Bottom closure of a small spring-return air cylinder. It also carries the return spring and stops the piston. Datum: the upper face of the retaining ring it rests on; distances go up.
- Ring: DIN 472, for a 21 mm bore. Seat in the housing: 21 mm.
- A 1.6 mm vent enters the seat's wall, centred 5.5 mm up. It rises outward at 45°, so its mouth starts 4.4 mm up. The spring chamber breathes through it, so the part mustn't block it.
- Piston: must land 6 mm up, on a skirt 13 mm inside and 19 mm outside. It has a spring pocket 7 mm deep.
- Spring: 11.6 mm outside, up to 12.2 mm with swelling and tolerance; it needs 12 mm of length when the piston is down.
- Force: 211 N downward, repeated five million times.
- Exhaust air must leave by the vent alone.
- Yearly need: 2,000.

The piston's pocket gives the spring 7 of its 12 mm, so the cap must give 5. With the landing face 6 mm up, that leaves a 1 mm floor. Only the spring presses on it; the rest of the 211 N goes down through the wall round the pocket.

The pocket is 12.4 mm wide, so the coils can swell. Round it stands a nose of 17 mm, a wall 2.3 mm thick, whose flat end stops the skirt.

The full diameter of 20.92 mm reaches only 4.6 mm up. Above that, the narrower nose leaves a gallery 2 mm wide, so air from all round reaches the vent. The rim covers the lowest 0.2 mm of the vent's mouth, but over nine tenths of the mouth stays open. An O-ring in the rim, squeezed by about 20%, keeps the exhaust from leaking past.

Every surface is round, so the cap is turned from 6061-T6 bar and anodised. The ring holds it, so it needs no thread.

The model, in CadQuery:

```python
"""End cap. The nose stops the piston, and leaves a gallery open to the vent."""

import cadquery as cq

LEAD_IN = 0.3
EDGE_BREAK = 0.15
SEAT_D = 21
CAP_H, CAP_PLAY, CAP_FLOOR, CAP_RIM_H, CAP_LAND, CAP_NOSE_D = 6, 0.08, 1, 4.6, 0.8, 17
SPRING_SEAT_D = 12.4
GROOVE_W = 2
GROOVE_DEPTH = 1.2


def groove(inner_d, outer_d, z, width):
    """A seal groove, centred on z."""
    return (
        cq.Workplane("XY", origin=(0, 0, z - width / 2))
        .circle(outer_d / 2)
        .circle(inner_d / 2)
        .extrude(width)
    )


CAP_SEAL_Z = CAP_RIM_H - CAP_LAND - GROOVE_W / 2

r, nose = (SEAT_D - CAP_PLAY) / 2, CAP_NOSE_D / 2

# Rim
cap = cq.Workplane("XY").circle(r).extrude(CAP_RIM_H).edges("%CIRCLE").chamfer(EDGE_BREAK)

# Nose and spring seat, with a lead-in on both edges of the end face
cap = (
    cap.faces(">Z")
    .workplane(origin=(0, 0, CAP_RIM_H))
    .circle(nose)
    .extrude(CAP_H - CAP_RIM_H)
    .faces(">Z")
    .workplane(origin=(0, 0, CAP_H))
    .hole(SPRING_SEAT_D, CAP_H - CAP_FLOOR)
    .faces(">Z")
    .edges()
    .chamfer(LEAD_IN)
)

cap = cap.cut(groove(SEAT_D - 2 * GROOVE_DEPTH, SEAT_D, CAP_SEAL_Z, GROOVE_W))

result = cap
```
